- Carries one end of a folding pull handle on the sheet-metal face of a server power module. Two per module: 60,000 a year.
- Seat: flat on the face. An M3 screw comes through from behind and stands out 2.4 to 4.0 mm.
- Pivot: 2 mm rivet, parallel to the face, its axis 8 mm ahead of it.
- Handle end: a flat tang 2 mm thick and 6 mm wide, ending 3 mm behind the axis, with a wave washer beside it that must be squeezed to 0.4 mm. The rear corner that turns past the face in the swing is rounded at 3 mm about the axis; the other rear corner is square.
- The handle swings 90°, from lying along the face to standing straight out. Its thick part begins 4.2 mm from the axis. The post must stop the swing at both ends.
- Load: 150 N straight out, if the hand pulls at one end only.
- Touched by hand; indoor air.

At 60,000 a year this is a bar-lathe part: free-cutting steel 11SMnPb30, 7 mm across, 11 long, nickel-plated.

The slot is 2.4 wide, for tang and squeezed washer, and leaves forks 2.3 thick. Its floor lies 4.85 from the seat, 0.15 behind the tang's sweep, so the tang's flats meet it just past either end of the swing and stop the handle.

The M3 thread runs right through into the slot. All 4.85 can be used, and the longest screw, at 4.0, still ends short of the tang. At 150 N the screw's stress area sees 150 / 5.03 = 30 MPa, and the rivet, cut in two places, 24 MPa.

A square front corner would lie 4.6 from the pivot and catch the handle's thick part at 4.2. A 30° bevel on that side takes the corner away. The rivet's cross hole is 2.1.

The part in CadQuery (millimetres):

```python
"""Handle post. Stands on z = 0; its slot runs along x."""

import math

import cadquery as cq

M3 = 3
ROD = 6
TANG = 2
POST_D, POST_L, PIVOT, POST_BEVEL = 7, 11, 8, 30
POST_THREAD, POST_DRILL = 6, 6.75  # the thread runs full right through into the slot
WAVE_GAP = 0.4  # a wave washer, 0.5 to 1 high when free, is squeezed beside each tang and holds the handle where it is put
POST_SLOT = TANG + WAVE_GAP
SLOT_FLOOR = PIVOT - ROD / 2 - 0.15
RIVET_HOLE = 2.1

post = cq.Workplane("XY").circle(POST_D / 2).extrude(POST_L)

slot = (
    cq.Workplane("XY", origin=(0, 0, SLOT_FLOOR))
    .rect(2 * POST_D, POST_SLOT)
    .extrude(POST_L)
)

# the handle's shoulder passes this bevel
bevel = (
    cq.Workplane("XZ")
    .moveTo(0, POST_L)
    .lineTo(POST_D, POST_L - POST_D * math.tan(math.radians(POST_BEVEL)))
    .lineTo(POST_D, POST_L)
    .close()
    .extrude(POST_D, both=True)
)

rivet_hole = (
    cq.Workplane("XZ", origin=(0, 0, PIVOT))
    .circle(RIVET_HOLE / 2)
    .extrude(POST_D, both=True)
)

thread = cq.Workplane("XY").circle(M3 / 2).extrude(POST_THREAD)
drill = cq.Workplane("XY").circle(1.25).extrude(POST_DRILL)

result = post.cut(slot).cut(bevel).cut(rivet_hole).cut(thread).cut(drill)
```
